A robot gripper lifts warm mouldings, sheets and cartons by vacuum. This part is the whole flexible link between its nipple and the workpiece.

Datum: the nipple's flat seat, 10 mm across, with the axis pointing down.

- Nipple: stem 4.7 mm; barb 5.5 mm across, from 5 to 6.8 mm below the seat, tapering to 4 mm at the tip. Fitted and removed by hand.
- Sealing lip: 22 mm nominal, at most 21 mm below the seat.
- Neighbouring nipples are 28 mm apart; the parts must not touch.
- Hold 5.7 N at -60 kPa, counting only the area that stays open when the lip lies flat.
- Draw a 0.29 kg workpiece up 7 mm, keep the air path open when shut, spring back when vented.
- Follow faces tilted 15 degrees.
- Contact from -30 to +140 °C, the top briefly; oil, grease and abrasion; no silicone; scraps must be visible on cartons.
- 50,000 a year.

Holding 5.7 N at 0.06 N/mm² takes 95 mm², so the waist opens to 11 mm. Above it, one 23.5 mm fold gives the stroke. The ceiling is 10.5 mm above the lip; after 7 mm of travel the 3.5 mm left holds two 0.9 mm walls pressed together.

Four 0.6 mm bumps under the shoulder stop the waist from sealing off the outer chamber. Their lowest points are 9.0 mm above the lip and the two walls take 1.8 mm, so they meet it only after about 7.2 mm, past the 7 mm target. With the waist 0.5 mm lower and the fold, ceiling and neck face 1 mm lower, they would meet it after about 6.2 mm, and the shoulder would have to yield for the rest. With 0.29 kg I estimate 6.4 to 6.9 mm for that shorter form, 0.1 to 0.6 mm short of the target. The lip sits 19.5 mm below the seat, within the 21 mm allowed.

The 4 mm bore stretches 17.5 per cent on the stem, and a 5.5 mm groove traps the barb.

Blue polyurethane rubber, 60 Shore A, suits the oil, wear and brief heat without silicone. It is transfer-moulded between halves that part through the axis, because the waist is an undercut. The core strips out through the stretched waist, and the barb groove's conical lower side frees its tip.

The model, in CadQuery:

```python
"""Bellows cup. Origin in the middle of the lip plane, the neck along +z."""

from math import acos, atan2, cos, degrees, hypot, radians, sin, tan
import cadquery as cq

HEIGHT = 19.5  # free height, lip to neck face
LIP_D = 22
LIP_LAND = 0.8  # flat ring that meets the workpiece first
LIP_EDGE = 0.6  # thickness at the rim
LIP_EDGE_R = 0.4
WALL = 0.9  # waist, lower cone and fold
WAIST_D = 11  # clear opening
WAIST_Z = 3.1
WAIST_R = 1.3  # on the vacuum side
FOLD_D = 23.5
FOLD_Z = 7.8
FOLD_R = 1.5  # on the outside
SHOULDER_ANGLE = 35
CEILING_D = 11
CEILING_Z = 10.5  # leaves room for the folded waist under the bumps over the whole stroke
NECK_D = 10
NECK_EDGE_R = 0.5
NECK_ROOT_R = 1.5
BORE_D = 4
BORE_LENGTH = 5  # neck face to the step that holds the barb
BORE_LEAD_IN = 0.3
RECESS_D = 4.8  # at both ends of the bore
FACE_RECESS_DEPTH = 0.7
CEILING_RECESS_DEPTH = 1.6
RECESS_EDGE_R = 0.4
LEDGE_RISE = 0.3  # the ceiling's recess runs into the bore by a cone
BARB_D = 5.5  # groove for the barb
BARB_LAND = 0.5
BARB_LENGTH = 1.8
BUMPS = 4
BUMP_CIRCLE_D = 15
BUMP_D = 2
BUMP_HEIGHT = 0.6
BUMP_START = 78  # degrees from the seam
SEAM_R = 0.15
SEAM_ON_FACE = 0.05  # lower on the neck face, which seats on the nipple


def on_arc(centre, radius, angle):
    """The point of a circle at that angle from +r toward +z."""
    return centre[0] + radius * cos(radians(angle)), centre[1] + radius * sin(radians(angle))


def on_cone(point, slope, r):
    """The point at radius r of a cone through point that falls outward by slope degrees."""
    return r, point[1] + (point[0] - r) * tan(radians(slope))


def tangent_angle(centre, radius, point, side):
    """Where a line from point touches the circle; side 1 or -1 takes one of the two."""
    dr, dz = point[0] - centre[0], point[1] - centre[1]
    return degrees(atan2(dz, dr) + side * acos(radius / hypot(dr, dz)))


def corner_arc(before, corner, after, radius):
    """Start, middle and end of the arc that rounds the corner between two lines."""
    tip = cq.Vector(*corner)
    back = (cq.Vector(*before) - tip).normalized()
    ahead = (cq.Vector(*after) - tip).normalized()
    half = back.getAngle(ahead) / 2
    reach = radius / tan(half)
    points = (
        tip + back * reach,
        tip + (back + ahead).normalized() * (radius / sin(half) - radius),
        tip + ahead * reach,
    )
    return [(p.x, p.y) for p in points]


LAND_START = (LIP_D / 2 - LIP_LAND, 0)
LIP_RIM = (LIP_D / 2, 0)
LIP_TOP = (LIP_D / 2, LIP_EDGE)
WAIST_CENTRE = (WAIST_D / 2 + WAIST_R, WAIST_Z)
FOLD_CENTRE = (FOLD_D / 2 - FOLD_R, FOLD_Z)
CEILING_EDGE = (CEILING_D / 2, CEILING_Z)
LEDGE_Z = CEILING_Z + CEILING_RECESS_DEPTH
BARB_STEP_Z = HEIGHT - BORE_LENGTH
BORE_MOUTH_Z = HEIGHT - FACE_RECESS_DEPTH
SEAL_TANGENT = tangent_angle(WAIST_CENTRE, WAIST_R, LAND_START, -1)
LIP_TANGENT = tangent_angle(WAIST_CENTRE, WAIST_R - WALL, LIP_TOP, -1)
LOWER_TANGENT = tangent_angle(WAIST_CENTRE, WAIST_R + FOLD_R - WALL, FOLD_CENTRE, 1)
ROOF_TANGENT = tangent_angle(FOLD_CENTRE, FOLD_R - WALL, CEILING_EDGE, -1)
SHOULDER_TANGENT = 90 - SHOULDER_ANGLE
NECK_ROOT = on_cone(on_arc(FOLD_CENTRE, FOLD_R, SHOULDER_TANGENT), SHOULDER_ANGLE, NECK_D / 2)


def outer_line():
    """Half section of the outside, from the lip's rim to the middle of the neck face."""
    groove = [on_arc(WAIST_CENTRE, WAIST_R - WALL, a) for a in (LIP_TANGENT, 180, LOWER_TANGENT)]
    fold = [on_arc(FOLD_CENTRE, FOLD_R, a) for a in (LOWER_TANGENT - 180, 0, SHOULDER_TANGENT)]
    neck_top = (NECK_D / 2, HEIGHT)
    lip_edge = corner_arc(LIP_RIM, LIP_TOP, groove[0], LIP_EDGE_R)
    neck_root = corner_arc(fold[-1], NECK_ROOT, neck_top, NECK_ROOT_R)
    neck_edge = corner_arc(NECK_ROOT, neck_top, (0, HEIGHT), NECK_EDGE_R)
    return (
        cq.Workplane("XZ")
        .moveTo(*LIP_RIM)
        .lineTo(*lip_edge[0])
        .threePointArc(*lip_edge[1:])
        .lineTo(*groove[0])
        .threePointArc(*groove[1:])
        .lineTo(*fold[0])
        .threePointArc(*fold[1:])
        .lineTo(*neck_root[0])
        .threePointArc(*neck_root[1:])
        .lineTo(*neck_edge[0])
        .threePointArc(*neck_edge[1:])
        .lineTo(0, HEIGHT)
    )


def outer_body():
    """The cup as a solid, with its seam: what the two halves of the mould enclose."""
    body = outer_line().lineTo(0, 0).close().revolve()
    # Seam, up both sides and across the neck face
    seam = (
        cq.Workplane("XY")
        .moveTo(*LIP_RIM)
        .circle(SEAM_R)
        .sweep(outer_line().wire(), transition="transformed")
    )
    above = (
        cq.Workplane("XY", origin=(0, 0, HEIGHT + SEAM_ON_FACE)).circle(LIP_D / 2).extrude(SEAM_R)
    )
    return body.union(seam).union(seam.mirror("YZ")).cut(above)


def chamber():
    """The air inside, from the lip plane up to the barb's step: the shape of the core."""
    waist = [on_arc(WAIST_CENTRE, WAIST_R, a) for a in (SEAL_TANGENT, 180, LOWER_TANGENT)]
    fold = [on_arc(FOLD_CENTRE, FOLD_R - WALL, a) for a in (LOWER_TANGENT - 180, 0, ROOF_TANGENT)]
    ledge = (RECESS_D / 2, LEDGE_Z)
    recess_edge = corner_arc(CEILING_EDGE, (RECESS_D / 2, CEILING_Z), ledge, RECESS_EDGE_R)
    # Each bump is the cap of a ball that is sunk into the shoulder
    ball_r = (BUMP_D**2 / 4 + BUMP_HEIGHT**2) / (2 * BUMP_HEIGHT)
    bump_foot = on_cone(CEILING_EDGE, 90 - ROOF_TANGENT, BUMP_CIRCLE_D / 2)
    ball_x, ball_z = on_arc(bump_foot, ball_r - BUMP_HEIGHT, ROOF_TANGENT)
    air = (
        cq.Workplane("XZ")
        # Sealing face, waist, lower cone, fold and roof
        .moveTo(0, BARB_STEP_Z)
        .lineTo(0, 0)
        .lineTo(*LAND_START)
        .lineTo(*waist[0])
        .threePointArc(*waist[1:])
        .lineTo(*fold[0])
        .threePointArc(*fold[1:])
        .lineTo(*CEILING_EDGE)
        # Ceiling with its recess
        .lineTo(*recess_edge[0])
        .threePointArc(*recess_edge[1:])
        .lineTo(*ledge)
        # Ledge and barb groove, whose cone lets the core strip out
        .lineTo(BORE_D / 2, LEDGE_Z + LEDGE_RISE)
        .lineTo(BORE_D / 2, BARB_STEP_Z - BARB_LENGTH)
        .lineTo(BARB_D / 2, BARB_STEP_Z - BARB_LAND)
        .lineTo(BARB_D / 2, BARB_STEP_Z)
        .close()
        .revolve()
    )
    balls = (
        cq.Workplane("XY", origin=(0, 0, ball_z))
        .polarArray(ball_x, BUMP_START, 360, BUMPS)
        .sphere(ball_r)
    )
    return air.cut(balls)


def bore():
    """The bore from the barb's step up through the neck face, with the recess there."""
    return (
        cq.Workplane("XZ")
        .polyline(
            [
                (0, BARB_STEP_Z),
                (BORE_D / 2, BARB_STEP_Z),
                # Lead-in for the nipple's barb
                (BORE_D / 2, BORE_MOUTH_Z - BORE_LEAD_IN),
                (BORE_D / 2 + BORE_LEAD_IN, BORE_MOUTH_Z),
                (RECESS_D / 2, BORE_MOUTH_Z),
                (RECESS_D / 2, HEIGHT + SEAM_R),
                (0, HEIGHT + SEAM_R),
            ]
        )
        .close()
        .revolve()
    )


result = outer_body().cut(chamber()).cut(bore())
```
